The bumper of our floor robot is a 3 mm plastic deck that floats over a 6 mm aluminium base plate. Five supports carry it, let it glide 7 mm any way, and stop it lifting off. I want one design for all five, 1,000 a year.

From the plate's top, the deck's underside is at 34 mm; it has a 5.5 mm hole over each support. At the four corners the plate has a 28 mm hole, in which a rubber ring (18 mm outside, 9.5 mm bore, 5 mm thick) must sit on the support and act as end stop. At the nose the support runs without a ring in a slot 10.4 mm wide. Penny washers, 40 mm across with an M5 hole, are there to hold the corners down from below.

At the corners a centring spring pulls sideways with up to 65 N, on an anchor with an M4 stud 6 mm long, 14 mm above the plate. No grease: the floor is dusty.

Acetal glides on aluminium without grease, so the support is turned from acetal bar in one piece.

Its foot is 44 mm across. The corner hole's edge is 14 mm from its centre, and with 7 mm of travel the foot must reach at least 21 mm; 22 mm keeps the hole covered and the foot from dropping in.

Below the foot a 10 mm pin passes the plate. It stretches the 9.5 mm ring so that the ring stays put, and it fits the nose's slot with 0.4 mm of play. The pin is 6.3 mm long, so a washer screwed against its end leaves 0.3 mm and never clamps the plate.

The body is 24 mm thick and 34 mm high. An M5 thread, 14 mm deep, enters from each end for deck and washer. The spring anchor's M4 thread comes in from the side at 14 mm, exactly in the solid piece that the two long threads leave between them.

The part in build123d (millimetres):

```python
"""Bumper slide. Carries the deck on the base plate. At the corners its pin carries a rubber ring, and floats in a wide hole; at the nose it runs in a slot."""

import math
from build123d import *

PITCH = {3: 0.5, 4: 0.7, 5: 0.8, 6: 1, 8: 1.25}
WALL = 3  # of the deck
DECK_TOP = 173
SLIDE_D = 24
SLIDE_PIN = 10
SLIDE_FOOT = 44
SLIDE_FOOT_T = 4
ANCHOR_EYE = 14
PLATE_Z = 130
PLATE_T = 6
PLATE_TOP = PLATE_Z + PLATE_T
UP = (0, 0, 1)
DOWN = (0, 0, -1)
LEFT = (1, 0, 0)
BACK = (0, 1, 0)
STANDING = (Align.CENTER, Align.CENTER, Align.MIN)
HANGING = (Align.CENTER, Align.CENTER, Align.MAX)
CUT = Mode.SUBTRACT


def tan(angle):
    return math.tan(math.radians(angle))


def at(x, y, z, way=UP, turn=0):
    """A place whose z points that way."""
    return Location(Plane((x, y, z), x_dir=BACK if way[0] else LEFT, z_dir=way)) * Rot(0, 0, turn)


def rod(d, z0, z1, mode=Mode.ADD):
    with Locations((0, 0, min(z0, z1))):
        Cylinder(d / 2, abs(z1 - z0), align=STANDING, mode=mode)


def drilled(d, depth):
    """A blind hole below z = 0 that ends in the drill's point."""
    rod(d, 0, -depth, CUT)
    with Locations((0, 0, -depth)):
        Cone(0, d / 2, d / 2 / tan(59), align=HANGING, mode=CUT)


def tapped(m, depth):
    """A blind thread below z = 0, over its deeper core hole."""
    rod(m, 0, -depth, CUT)
    drilled(round(m - PITCH[m], 1), depth + 3 * PITCH[m])


def half_section(*corners):
    """The outline (radius, z) of a round piece, to revolve about z."""
    with BuildSketch(Plane.XZ) as section:
        Polygon(*corners, align=None)
    return section.sketch


SLIDE_H = DECK_TOP - WALL - PLATE_TOP

r, pin, foot, low = SLIDE_D / 2, SLIDE_PIN / 2, SLIDE_FOOT / 2, -PLATE_T - 0.3
with BuildPart() as slide:
    revolve(half_section((0, low), (pin - 0.4, low), (pin, low + 0.4), (pin, 0), (foot - 0.5, 0), (foot, 0.5), (foot, SLIDE_FOOT_T), (r, SLIDE_FOOT_T), (r, SLIDE_H - 0.5), (r - 0.5, SLIDE_H), (0, SLIDE_H)))
    with Locations(at(0, 0, low, DOWN), at(0, 0, SLIDE_H)):
        tapped(5, 14)
    with Locations(at(r, 0, ANCHOR_EYE, LEFT)):
        tapped(4, 7)

result = slide.part
```
